Design the outer of two parallel links in a bicycle derailleur. It also holds the shift wire and meets the top gear stop.
- Datum: upper pin axis; X along the link, Y along the pins, Z away from the other link.
- Pins: 3.44 mm, at X 0 and 36.5, fixed in the link by spreading their ends at Y ±6.75. They turn in ears 10.1 mm wide.
- Wire clamp bolt along Y at X 28, Z −7.2, with a 5.2 mm square neck; its head side seats at Y −11.45. The link must keep it from turning at 6 N m. Wire pull is 200 N toward X 0.
- Stop screw: M3 tip at Y −12.2, Z −5.7, meeting the link at X 35.55 in top gear.
- Return spring: 1.4 mm wire pressing outward on the +Y side at Z 1.5, from X 21 in top gear to X 26 in bottom gear, with up to 30 N.
- Rain and salt; bright finish. 200,000 a year.

The clamp's 6 N m decides the material state. I stamp the link from 1.5 mm S355-class forming strip in a progressive die, then case-harden it 0.3 mm deep to 50 HRC and chrome it. Across the arm's 11 mm root, untreated strip would yield in twist at about 11/2 × 1.5² × 205 = 2.5 N m. The hard skin alone adds up to 11/2 × (1.5² − 0.9²) × 750 = 5.9 N m, and the soft core keeps 11/2 × 0.9² × 205 = 0.9 N m: about 6.8 N m in all.

The body is a channel 13.5 mm wide, leaving 0.2 mm at each side of the ears. Pin holes are 3.5 mm, countersunk to 4.4 mm for the spread ends, and reamed after bending so that they line up.

One flange carries an arm joggled 6.2 mm outward. That puts mid-sheet on the stop screw's axis, and its flat heel meets the tip. A 5.35 mm square hole keys the bolt. Round notches of R 0.75 at the root keep the hard skin from cracking in a sharp corner.

The part in OpenSCAD (millimetres):

```openscad
// Outer link.

$fn = 96;
eps = 0.01;

LINK_PITCH = 36.5;
LINK_SPACING = 11.5;
REST_ANGLE = 12;
PIN_HOLE = 3.5;
PIN_HEAD = 4.4;
SHEET = 1.5;
CHANNEL_R = 1.5;
BEND_R = 1.2;
LINK_W = 13.5;
WEB_H = 6;
WEB_X = [-0.8, 35.8];
FLANGE_EDGE = 1.5;
FLANGE_R = 3.8;
FLANGE_FLARE = 30;
ARM_X = [21.5, 30.5];
CLAMP_ROOT_X = 19.5;  // the clamp arm keeps the width of its flared root through the joggle, for 6 N m on the nut
ROOT_R = SHEET / 2;  // in the corners at the root of the arm, so that the hardened skin doesn't crack
CLAMP_AT = [28, -7.2];
CLAMP_BOSS_R = 5.5;
LOWER_PIN = [-13, 27.5];
SCREW_Y = 12.2;
SCREW_D = 3;
SCREW_POINT = 0.35;
SCREW_TIP_X = -12.5;
CLAMP_NECK = 5.2;
CLAMP_NECK_R = 0.8;
CLAMP_HOLE = CLAMP_NECK + 0.15;
FLANGE_TOP = WEB_H - SHEET - CHANNEL_R;  // where the bend of the channel ends
ARM_ROOT = FLANGE_EDGE - 2 * BEND_R - SHEET;  // where a joggle ends
ARM_Y = SCREW_Y + SHEET / 2;  // outer face of a joggled arm, set out until its middle lies on the axis of its limit screw

function polar(r, angle) = r * [cos(angle), sin(angle)];

// How far along a link, lying at this angle, the point of a limit screw touches it.
function stop_face(angle, above_pin) =
    let (p = polar(1, angle))
    LINK_PITCH + (SCREW_TIP_X - LOWER_PIN[0]) * p.x + above_pin * p.y
        - (SCREW_D / 2 - SCREW_POINT) * abs(p.y);

HIGH_STOP = stop_face(REST_ANGLE, -LINK_SPACING / 2);

function unit(v) = v / norm(v);
function xy(c) = [c[0], c[1]];

// Points of the arc that rounds corner p, between its neighbours a and b.
function fillet(a, p, b, r) =
    let (
        u = unit(a - p),
        v = unit(b - p),
        half = acos(u * v) / 2,
        reach = r / tan(half),
        centre = p + unit(u + v) * r / sin(half),
        first = p + u * reach,
        last = p + v * reach,
        start = atan2(first.y - centre.y, first.x - centre.x),
        end = atan2(last.y - centre.y, last.x - centre.x),
        sweep = (end - start + 540) % 360 - 180,
        steps = max(2, ceil($fn * abs(sweep) / 360))
    )
    [
        first,
        for (i = [1 : steps - 1]) centre + polar(r, start + sweep * i / steps),
        last
    ];

// A polygon through corners [x, y] or [x, y, radius].
module profile(corners) {
    n = len(corners);
    polygon([
        for (i = [0 : n - 1])
            let (c = corners[i])
            each len(c) == 3
                ? fillet(xy(corners[(i + n - 1) % n]), xy(c), xy(corners[(i + 1) % n]), c[2])
                : [c]
    ]);
}

// Side view of the channel, with an ear round each pin.
function flange() =
    let (ear = [
        [-FLANGE_R, FLANGE_TOP - 0.6, 2.2],
        [-FLANGE_R, -FLANGE_R / tan(FLANGE_FLARE / 2), FLANGE_R],
        [FLANGE_R / cos(FLANGE_FLARE) + FLANGE_EDGE * tan(FLANGE_FLARE), FLANGE_EDGE, 1]
    ])
    [
        [WEB_X[0], WEB_H + 1],
        [WEB_X[0], FLANGE_TOP],
        each ear,
        for (i = [2 : -1 : 0]) [LINK_PITCH - ear[i][0], ear[i][1], ear[i][2]],
        [WEB_X[1], FLANGE_TOP],
        [WEB_X[1], WEB_H + 1]
    ];

// Side view of the outer link's arm and joggle; its heel meets the top gear screw.
function clamp_arm() =
    let (
        left = ARM_X[0],
        right = ARM_X[1],
        x = CLAMP_AT[0],
        z = CLAMP_AT[1],
        boss = [[left, z - CLAMP_BOSS_R, CLAMP_BOSS_R], [x + 4, z - CLAMP_BOSS_R, 4]],
        heel = [[HIGH_STOP, z - 1, 1.5], [HIGH_STOP, ARM_ROOT - 1.6, 1]]  // flat, and long enough to rest on the screw
    )
    [
        [CLAMP_ROOT_X, FLANGE_EDGE + eps],
        [CLAMP_ROOT_X, ARM_ROOT],
        each boss,
        each heel,
        [right, ARM_ROOT - 0.7, ROOT_R],
        [right, FLANGE_EDGE + eps]
    ];

// The channel seen along the link, web up, with its flanges overlong.
function channel_section() =
    let (outer = LINK_W / 2, inner = LINK_W / 2 - SHEET, low = -2 * FLANGE_R)
    [
        [-outer, low],
        [-outer, WEB_H, CHANNEL_R + SHEET],
        [outer, WEB_H, CHANNEL_R + SHEET],
        [outer, low],
        [inner, low],
        [inner, WEB_H - SHEET, CHANNEL_R],
        [-inner, WEB_H - SHEET, CHANNEL_R],
        [-inner, low]
    ];

// The joggle seen along the link, from the flange out to an overlong arm.
function arm_section() =
    let (
        outer = LINK_W / 2,
        inner = LINK_W / 2 - SHEET,
        shelf = FLANGE_EDGE - BEND_R,
        low = CLAMP_AT[1] - 2 * CLAMP_BOSS_R
    )
    [
        [-inner, FLANGE_TOP],
        [-outer, FLANGE_TOP],
        [-outer, shelf, BEND_R],
        [-ARM_Y, shelf, BEND_R + SHEET],
        [-ARM_Y, low],
        [SHEET - ARM_Y, low],
        [SHEET - ARM_Y, shelf - SHEET, BEND_R],
        [-inner, shelf - SHEET, BEND_R + SHEET]
    ];

// Sheet bent to a section along the link and trimmed to a side view.
module bent_sheet(section, side_view) {
    start = -FLANGE_R - 1;
    intersection() {
        translate([start, 0, 0])
            rotate([90, 0, 90])
                linear_extrude(LINK_PITCH - 2 * start)
                    profile(section);
        rotate([90, 0, 0])
            linear_extrude(2 * (ARM_Y + 1), center = true)
                profile(side_view);
    }
}

// Countersunk hole through the sheet, down from z = 0.
module pin_hole() {
    sink = (PIN_HEAD - PIN_HOLE) / 2;
    translate([0, 0, -SHEET - eps])
        cylinder(d = PIN_HOLE, h = SHEET + 2 * eps);
    translate([0, 0, -sink])
        cylinder(r1 = PIN_HOLE / 2, r2 = PIN_HEAD / 2 + eps, h = sink + eps);
}

module root_reliefs() {
    for (x = [CLAMP_ROOT_X - ROOT_R, ARM_X[1] + ROOT_R])
        translate([x, -LINK_W / 2 + SHEET / 2, FLANGE_EDGE])
            rotate([90, 0, 0])
                cylinder(r = ROOT_R, h = SHEET + 2 * eps, center = true);
}

module clamp_hole() {
    translate([CLAMP_AT[0], -ARM_Y + SHEET / 2, CLAMP_AT[1]])
        rotate([90, 0, 0])
            linear_extrude(SHEET + 2 * eps, center = true)
                offset(r = CLAMP_NECK_R)
                    offset(delta = -CLAMP_NECK_R)
                        square(CLAMP_HOLE, center = true);
}

difference() {
    union() {
        bent_sheet(channel_section(), flange());
        bent_sheet(arm_section(), clamp_arm());
    }

    // countersunk pin holes, from the outside of each flange
    for (x = [0, LINK_PITCH], side = [-1, 1])
        translate([x, side * LINK_W / 2, 0])
            rotate([-side * 90, 0, 0])
                pin_hole();

    // round notches in the flange, one at each side of the arm
    root_reliefs();

    clamp_hole();
}
```
